This is the lower fork of a robot's waist joint; it turns with the yaw drive and carries the whole upper body. From the joint's centre, with z up and the robot facing −y, the drive's output face lies at z = −45. It offers a 58 mm round register, six M5 threads and a 5 mm pin hole on a 44 mm circle, and a 10 mm cable bore. The drive's fixed ring and its screw heads start 2 mm below that face and reach out to 42.5 mm from the axis. A cross reaches to y = ±27 and turns about y on two angular contact bearings, 12 × 28 × 8 mm, whose pins have 17 mm heads and go in from outside. A steel bar, 18 mm thick, lies along x at y = −62, z = −19; push rods load each end, 101 mm from the middle, with up to 4.3 kN up or down. The stand tips at 230 N m. Above z = −34 the torso's frame swings to within 25 mm of the middle at each side. 100 a year, indoors.

Bearing seats, register and bar bore must be true to each other, and the rods load them hard. So the yoke is milled from one block of 7075-T6 and anodised.

Two lugs, 10 mm thick and 48 mm wide, stand at y = ±28 to ±38. Each has a 28 mm seat, 8 mm deep from outside, and a 2 mm lip that stops the bearing.

The base is 10 mm thick over the output face. A 1.5 mm deep register centres it, one pin clocks it, and the M5 heads are sunk to leave 4 mm under them. At the tipping moment a screw sees 4 × 230 / (6 × 0.044) = 3.5 kN, within an M5's preload.

A nose holds the bar over 48 mm. With 4.3 kN opposed at both ends, the bore's edge carries 6 × 870 N m / (18 × 48²) = 126 MPa. A 29 mm cut through the nose's top lets the front bearing and its pin in. It opens the bar's bore over the middle 21 mm, which adds about a tenth to that pressure, so the bar is pressed in after the bearing.

CAD program (CadQuery, mm):

```python
"""Waist yoke."""

import math
import cadquery as cq

WAIST_FLANGE_Z, WAIST_Z = 1040, 1085
CLEAR = {2: 2.4, 2.2: 2.6, 2.5: 2.9, 2.9: 3.4, 3: 3.4, 4: 4.5, 5: 5.5, 6: 6.6, 8: 9}
COUNTERBORE = {2: 4.2, 3: 6, 4: 7.6, 5: 9.2}
SLIP = 0.04
SEAT_LEAD = 0.5

DOWEL_D = 5
DOWEL_ANGLE = 30
OUT_D, OUT_CIRCLE, OUT_HOLES, OUT_THREAD = 58, 44, 6, 5  # the large module's output
TUBE_BORE = 10
YOKE_BASE_D, YOKE_BASE_T, LUG_W, LUG_Y = 62, 10, 48, (28, 38)
WAIST_BEARING = ("7001", 12, 28, 8)
ANCHOR = (-62, -19)
BAR_D = 18
NOSE_W = LUG_W
NOSE_R = 13
RECESS = 1.5
CHEEK_GRIP = 4

YOKE_H = WAIST_Z - WAIST_FLANGE_Z


def bored(d, depth, mouth, way):
    """A seat with a lead-in at its mouth."""
    seat = cq.Workplane(obj=cq.Solid.makeCylinder(d / 2, depth, cq.Vector(*mouth), cq.Vector(*way)))
    lead = cq.Solid.makeCone(d / 2 + SEAT_LEAD, d / 2, SEAT_LEAD, cq.Vector(*mouth), cq.Vector(*way))
    return seat.union(cq.Workplane(obj=lead))


def make_waist_yoke():
    """The lower fork of the cross joint, with a nose for the anchor bar; the joint's centre is its origin."""
    _, _, seat, width = WAIST_BEARING
    floor, foot, (y, z) = YOKE_BASE_T - YOKE_H, -YOKE_H - RECESS, ANCHOR
    half = LUG_W / 2

    base = (
        cq.Workplane("XY", origin=(0, 0, foot))
        .circle(YOKE_BASE_D / 2)
        .extrude(floor - foot)
        .union(cq.Workplane("XY", origin=(0, 0, foot)).rect(LUG_W, 2 * LUG_Y[1]).extrude(floor - foot))
        .edges("|Z")
        .filter(lambda e: abs(e.Center().y) < LUG_Y[0] and abs(e.Center().x) < half + 1)
        .fillet(9)
    )
    lug = (
        cq.Workplane("XY", origin=(0, LUG_Y[0], floor))
        .box(LUG_W, LUG_Y[1] - LUG_Y[0], half - floor, centered=(True, False, False))
        .edges("|Y and >Z")
        .fillet(half - 0.1)
    )
    nose = (
        cq.Workplane("YZ", origin=(-half, 0, 0))
        .polyline([
            (-LUG_Y[1], foot),
            (-LUG_Y[1], z + NOSE_R),
            (y - NOSE_R, z + NOSE_R),
            (y - NOSE_R, z - NOSE_R + 2),
            (-LUG_Y[1] - 6, foot),
        ])
        .close()
        .extrude(NOSE_W)
        .edges("|X and <Y and >Z")
        .fillet(12)
        .edges(cq.selectors.BoxSelector((-1, y - NOSE_R - 1, foot - 1), (1, -LUG_Y[1] - 5, z - NOSE_R + 3)))
        .fillet(10)
    )
    yoke = base.union(lug).union(lug.mirror("XZ")).union(nose)

    yoke = yoke.cut(bored(OUT_D + SLIP, RECESS, (0, 0, foot), (0, 0, 1)))
    yoke = yoke.cut(bored(BAR_D, 1.5 * NOSE_W, (NOSE_W / 2, y, z), (-1, 0, 0)))
    yoke = yoke.cut(cq.Workplane("XZ").circle((seat - 3) / 2).extrude(LUG_Y[1], both=True))
    for s in (-1, 1):
        yoke = yoke.cut(bored(seat, width, (0, s * LUG_Y[1], 0), (0, -s, 0)))
    yoke = yoke.cut(
        cq.Workplane("XZ", origin=(0, -LUG_Y[1], 0)).circle(seat / 2 + SEAT_LEAD).extrude(90 - LUG_Y[1])
    )

    # Counterbored screw holes, the cable's hole and the dowel's hole
    a = math.radians(-DOWEL_ANGLE)
    return (
        yoke.copyWorkplane(cq.Workplane("XY", origin=(0, 0, floor)))
        .polarArray(OUT_CIRCLE / 2, 0, 360, OUT_HOLES)
        .cboreHole(CLEAR[OUT_THREAD], COUNTERBORE[OUT_THREAD], YOKE_BASE_T - CHEEK_GRIP)
        .pushPoints([(0, 0)])
        .hole(TUBE_BORE + 4)
        .pushPoints([(OUT_CIRCLE / 2 * math.cos(a), OUT_CIRCLE / 2 * math.sin(a))])
        .hole(DOWEL_D)
    )


result = make_waist_yoke()
```
